- Holds one swivel castor of a 65 kg indoor robot above a hole in its base plate.
- Datum: the castor's stem axis, and the top of the base plate.
- Castor: M10 stem, 25 mm long, pointing up, with a lock nut 11.4 mm high. Its 44 mm head bears on the seat's underside, 11 mm above the plate.
- Base plate: three M6 threads on a 40 mm radius, 120 degrees apart, each under a spacer 12 mm across and 11 mm high.
- Load: 600 N upward at the wheel, which trails 30 mm from the stem in any direction.
- Room: a curved wall passes 35 mm from the stem axis at one seat and 40 mm at the other two. These two also have a bracket 37 mm away, a third of a turn round from the wall. Elsewhere 50 mm is free.
- Indoors, wet mopping. 6,000 a year.

The seat is a small bridge on three points, so a flat plate is enough. I cut it by laser from 6 mm S235, tumble off the burrs and zinc plate it against mop water.

The outline is the triangle of the three screws grown by 9 mm. Its corners reach 49 mm from the stem but its flats only 29 mm, so each seat is turned with its flats toward the wall and the bracket. A disc round the same screws would hit the wall.

The worst case has the wheel trailing toward one screw. That screw takes 600 × 50/60 = 500 N, which makes 20 N m across the middle. The section there is about 56 mm wide after the stem hole, so the stress is 20,000 / (56 × 6²/6) = 60 MPa, a quarter of the yield.

The stem hole is 10.5 mm, close enough to centre the castor. The screw holes are 6.6 mm. Plate and nut together take 17.4 mm of the 25 mm stem.

The model, in FreeCAD:

```python
"""Castor seat. The stem axis is z, and z = 0 is the seat's underside, 11 mm above the top of the base plate."""

import FreeCAD as App
import Part
from FreeCAD import Vector

CLEAR = {3: 3.4, 3.5: 3.9, 4: 4.5, 4.2: 4.8, 5: 5.5, 6: 6.6}
CLOSE = {3.5: 3.8, 4: 4.3, 10: 10.5}
CASTOR_SEAT_R = 40
CASTOR_SEAT_T = 6


def spot(turn, radius):
    return App.Rotation(Vector(0, 0, 1), turn).multVec(Vector(0, radius, 0))


TURNS = (0, 120, 240)
CASTOR_HOLES = [spot(turn, CASTOR_SEAT_R) for turn in TURNS]


def figure(grow):
    """The triangle of the castor holes, grown with round corners."""
    corners = [
        [hole + spot(turn + side, grow) for side in (-60, 0, 60)]
        for turn, hole in zip(TURNS, CASTOR_HOLES)
    ]
    edges = []
    for i, corner in enumerate(corners):
        following = corners[(i + 1) % len(corners)]
        edges.append(Part.Arc(*corner).toShape())
        edges.append(Part.LineSegment(corner[2], following[0]).toShape())
    return Part.Face(Part.Wire(edges))


seat = figure(grow=9).extrude(Vector(0, 0, CASTOR_SEAT_T))
holes = [Part.makeCylinder(CLOSE[10] / 2, CASTOR_SEAT_T + 2, Vector(0, 0, -1))]
for hole in CASTOR_HOLES:
    holes.append(Part.makeCylinder(CLEAR[6] / 2, CASTOR_SEAT_T + 2, hole - Vector(0, 0, 1)))

result = seat.cut(holes)
Part.show(result)
```
